- Fixed axle of the front wheel that tensions a rubber track. Datum: the wheel's mid-plane; both sides alike.
- Two 6305 bearings, 25 bore, from 17 to 34. The wheel's own shoulders stop their outer rings at 17.
- Fork arms: inner faces at 42, each with a slot 25.2 wide and 5 deep, open to the front. The slot's end takes the pull.
- Welded forks vary in width, so leave 1 mm at each end for a picked shim.
- Each arm passes an M10 screw on the axis, its head seated at 51.5.
- Load: 6.5 kN rearward, equal on both bearings.
- The wheel turns, the axle doesn't. Mud and water.
- 600 a year.

Each bearing puts 3.25 kN on the axle, 18.5 mm from its support in the fork: 60 N m. I turn it from C45 at 24.98 mm, the bearing's size less a sliding fit. With the screw hole in it, that section sees about 40 MPa.

A 32 mm shoulder in the middle keeps the axle central. It is 33.8 mm long, 0.1 mm short of each bearing, so that the wheel's shoulders locate the bearings and the axle never fights them.

The length is 92 mm. Each end enters its slot by 4 mm and leaves the last millimetre for the shim. The track's pull goes straight into the slot's end, not through the screws. M10 threads 22 mm deep at both ends take M10 × 25 screws with 19.5 mm of engagement, which hold the fork arms against the axle.

The model, in FreeCAD:

```python
"""Idler axle."""

import FreeCAD as App
import Part
from FreeCAD import Vector

BLOCK = 20
CHAMFER = 0.5
SHAFT_PLAY = 0.02
B6305 = (25, 62, 17)
SHIM_T = 1
IDLER_SHOULDER_D = 32
IDLER_SHOULDER = 17
IDLER_FLOAT = 0.1
FORK_OUT = 62
FORK_SEAT = 5
FORK_IN = FORK_OUT - BLOCK
AXLE_TAP = 22


def half_section(steps, edge=CHAMFER):
    """Half the section of a turned piece. steps: (diameter, from z, to z) in rising order. Both ends are chamfered."""
    low, high = steps[0][1], steps[-1][2]
    line = [(d / 2, z) for d, *span in steps for z in span]
    points = [
        (0, low),
        (line[0][0] - edge, low),
        (line[0][0], low + edge),
        *line[1:-1],
        (line[-1][0], high - edge),
        (line[-1][0] - edge, high),
        (0, high),
        (0, low),
    ]
    return Part.Face(Part.makePolygon([Vector(x, 0, z) for x, z in points]))


IDLER_AXLE_HALF = FORK_IN + FORK_SEAT - SHIM_T  # a shim at each end is picked to suit the welded fork
AXLE_SHOULDER = IDLER_SHOULDER - IDLER_FLOAT

d = B6305[0] - SHAFT_PLAY
axle = half_section([
    (d, -IDLER_AXLE_HALF, -AXLE_SHOULDER),
    (IDLER_SHOULDER_D, -AXLE_SHOULDER, AXLE_SHOULDER),
    (d, AXLE_SHOULDER, IDLER_AXLE_HALF),
]).revolve(Vector(0, 0, 0), Vector(0, 0, 1), 360)
for way in (1, -1):
    axle = axle.cut(Part.makeCylinder(5, AXLE_TAP, Vector(0, 0, way * IDLER_AXLE_HALF), Vector(0, 0, -way)))

result = axle
Part.show(result)
```
